Signal cables for a moving gantry come from the ceiling down a thin mast. This part stands the mast on the bridge.

- Mast: steel tube, 50 mm outside, 44 mm inside, its top 1,930 mm above the bridge.
- Bridge: flat steel wall, 8 mm thick, with four M8 threads on a 112 mm circle round a 44 mm hole.
- The cables go through mast and hole without meeting an edge or a step inward.
- The edge of the deck lies 75 mm from the mast's axis.
- As the gantry travels, the cables drag on the top with up to 200 N in any direction.
- A hex key must reach the M8 screws from above.
- One per gantry, 25 a year.

The drag gives 200 × 1.93 = 386 N m at the bridge, in any direction, so the part is round and turned from S235 bar, which welds to the mast.

The tube stands 40 mm deep in a 51 mm socket, which lines it up for welding. Below the socket the bore is 44 mm, like the tube and the hole, so the cables meet one smooth passage.

Outside, a cone widens from 62 mm at the top, 120 mm up, to 94 mm at the flange, where the moment is largest. The screws' heads are 13 mm, so on their 112 mm circle they clear the cone by 2.5 mm. The flange is 130 mm across and 10 mm thick, and stays 10 mm from the deck. The worst pull is along a diagonal, where one screw takes 386 / 0.112 = 3.4 kN.

CAD program (OpenSCAD, mm):

```openscad
// Mast foot.

$fn = 192;

eps = 0.01;

CLEAR_M8 = 9;  // ISO 273, medium

MAST_D = 50;
MAST_WALL = 3;
MAST_FLANGE = 130;
MAST_FLANGE_T = 10;
MAST_CONE = [94, 62];
MAST_FOOT_HIGH = 120;
MAST_SOCKET = 40;
MAST_SCREWS = ring(4, 112, 45);

// Profiles of (diameter, z)
MAST_FOOT_OUTSIDE = [
    [MAST_CONE[1], MAST_FOOT_HIGH],
    [MAST_CONE[0], MAST_FLANGE_T],
    [MAST_FLANGE - 2, MAST_FLANGE_T],
    [MAST_FLANGE, MAST_FLANGE_T - 1],
    [MAST_FLANGE, 1],
    [MAST_FLANGE - 2, 0]
];
MAST_FOOT_INSIDE = [
    [MAST_D - 2 * MAST_WALL, 0],
    [MAST_D - 2 * MAST_WALL, MAST_FOOT_HIGH - MAST_SOCKET],
    [MAST_D + 1, MAST_FOOT_HIGH - MAST_SOCKET],
    [MAST_D + 1, MAST_FOOT_HIGH - 1],
    [MAST_D + 3, MAST_FOOT_HIGH]
];

// Places on a bolt circle.
function ring(count, circle, start = 0) = [
    for (k = [0 : count - 1])
        let (a = start + 360 * k / count)
        circle / 2 * [cos(a), sin(a)]
];

// A profile of (diameter, z), revolved about z.
module turned(profile) {
    rotate_extrude()
        polygon([for (p = profile) [p[0] / 2, p[1]]]);
}

module mast_foot() {
    difference() {
        turned(concat(MAST_FOOT_OUTSIDE, MAST_FOOT_INSIDE));

        for (place = MAST_SCREWS)
            translate([place[0], place[1], -eps])
                cylinder(d = CLEAR_M8, h = MAST_FLANGE_T + 2 * eps);
    }
}

mast_foot();
```
